Design a compound gear that turns freely on a fixed 1.5 mm hardened pin in a servo gearbox. Heights are from the gearbox deck.

It is driven 3.2:1 by a pinion at 9.45 mm centres: 10 teeth, module 0.45, 25 degrees, shift +0.2, from z = 7.5 to 11.25. It drives a wheel at 11.05 mm centres on the opposite side: 24 teeth, module 0.65, shift -0.2, from z = 2 to 7.5. The overall reduction of these two meshes is 7.68:1.

Below, it rests on another gear's brass end face at z = 2.4. Above, a fixed boss of 3.4 mm round the pin ends at z = 9.85 and limits its lift. The driven wheel's shaft, 6.7 mm across, rises beside it from z = 7.5. A bearing housing overhangs it at z = 11.55.

Tooth forces are 39 N in and 82 N out at stall, at up to 180 rpm, greased, in damp air. 50,000 a year.

The ratios fix the teeth: a 32-tooth wheel of module 0.45 above a 10-tooth pinion of module 0.65. I mould both in one piece of PA6 with 30% glass, so torque passes from wheel to pinion without a joint.

The wheel is 15.1 mm across and clears the neighbouring shaft by a little over 0.1 mm. It is 3.45 mm wide and ends 0.3 mm below the bearing housing. The pinion runs from z = 2.4 to 7.8 and meshes over 5.1 mm.

A recess 1.6 mm deep lets the fixed boss reach into the hub, with 0.2 mm of end play. A ring-shaped groove of the same depth cores out the web and leaves about 1.2 mm under the wheel's teeth, so the rim doesn't sink as it cools.

The 1.54 mm bore runs greased on the pin. Three gates feed the hub through dimples in the top face. The teeth have no draft, so load spreads over their full width.

CAD program (CadQuery, mm):

```python
"""Third gear."""

import math
import cadquery as cq

COVER_H = 13.8
INNER_R = 0.4
PRESSURE_ANGLE = 25
# module, count, shift, thinning, addendum, dedendum, root
WHEEL_3 = (0.45, 32, -0.2, 0.05, 1, 1.2, 0.38)
PINION_4 = (0.65, 10, 0.2, 0.02, 1, 1.2, 0.25)
WHEEL_3_Z = (7.8, 11.25)
GEAR_1_TOP = 2.4
DISH_D, DISH_DEPTH, RECESS_D = (7.8, 10.8), 1.6, 4  # cored web of gear 3, and the recess in its hub for the cover's boss
DIMPLE_D, DIMPLE_DEPTH, GATES = 1.4, 0.3, 3  # each moulded gear has its gates in a ring of dimples
GATE_R = {"first": 3.2, "second": 4.7, "third": 2.95, "output": 6.25}
GEAR_BORE = 1.54
RELIEF = 0.2
TURRET_DRAFT = 3


def tan(degrees):
    return math.tan(math.radians(degrees))


def polar(radius, angle):
    return radius * math.cos(angle), radius * math.sin(angle)


def post(d, root, tip, draft):
    """A round boss or core pin, d across at height root, drafted toward height tip."""
    length = abs(tip - root)
    return cq.Solid.makeCone(
        d / 2, d / 2 - length * tan(draft), length, cq.Vector(0, 0, root), cq.Vector(0, 0, tip - root)
    )


def tooth_outline(teeth, z, phase=0):
    """Involute teeth with round roots at height z; the first tooth stands phase pitches from +X."""
    module, count, shift, thinning, addendum, dedendum, root = teeth
    pitch_r, alpha, step = module * count / 2, math.radians(PRESSURE_ANGLE), 2 * math.pi / count
    base_r, tip_r, root_r = pitch_r * math.cos(alpha), pitch_r + module * (addendum + shift), pitch_r - module * (dedendum - shift)
    on_base = (math.pi / 2 + 2 * shift * math.tan(alpha) - thinning / module) / count + math.tan(alpha) - alpha
    foot, tip = (math.sqrt((r / base_r) ** 2 - 1) for r in (max(base_r, root_r + root * module), tip_r))
    parts = 4 if count < 30 else 2  # a flank is two arcs where it curves much, else one
    rolls = [math.sqrt(foot**2 + (tip**2 - foot**2) * (k / parts) ** 1.3) for k in range(parts + 1)]
    flank = [(base_r * math.hypot(1, roll), on_base - roll + math.atan(roll)) for roll in rolls]
    stations = [*[(r, -a) for r, a in flank], (tip_r, 0), *flank[::-1], (root_r, step / 2), (flank[0][0], step - flank[0][1])]
    outline = cq.Workplane("XY", origin=(0, 0, z)).moveTo(*polar(stations[0][0], phase * step + stations[0][1]))
    for k in range(count):
        points = [polar(r, (k + phase) * step + a) for r, a in stations]
        for i in range(1, len(points) - 1, 2):
            outline = outline.threePointArc(points[i], points[i + 1])
    return outline.close()


def gate_dimples(gear, z, way):
    """The dimples in a gear's face at height z, sunk along Z in that way (1 or -1), that keep the gates' scars under the face."""
    dimple = post(DIMPLE_D, z, z + way * DIMPLE_DEPTH, 10)
    return cq.Workplane("XY").polarArray(GATE_R[gear], 0, 360, GATES).eachpoint(lambda loc: dimple.moved(loc))


def gear_bore(d, z):
    """The bore of a gear, with a lead-in for the pin in its face at height z, which looks down."""
    return (
        cq.Workplane("XZ")
        .polyline([(0, z), (d / 2 + RELIEF, z), (d / 2, z + RELIEF), (d / 2, COVER_H), (0, COVER_H)])
        .close()
        .revolve(360, (0, 0, 0), (0, 1, 0))
    )


top = WHEEL_3_Z[1]
wheel = tooth_outline(WHEEL_3, WHEEL_3_Z[0]).extrude(top - WHEEL_3_Z[0])
pinion = tooth_outline(PINION_4, GEAR_1_TOP, 0.5).extrude(WHEEL_3_Z[0] - GEAR_1_TOP)

dish_profile = (
    cq.Sketch()
    .push([(sum(DISH_D) / 4, top - DISH_DEPTH / 2)])
    .trapezoid((DISH_D[1] - DISH_D[0]) / 2, DISH_DEPTH, 80, angle=180)
    .reset()
    .vertices("<Y")
    .fillet(INNER_R)
)
dish = cq.Workplane("XZ").placeSketch(dish_profile).revolve(360, (0, 0, 0), (0, 1, 0))

result = (
    wheel.union(pinion)
    .cut(dish)
    .cut(cq.Workplane(obj=post(RECESS_D, top, top - DISH_DEPTH, TURRET_DRAFT)))
    .cut(gear_bore(GEAR_BORE, GEAR_1_TOP))
    .cut(gate_dimples("third", top, -1))
)
```
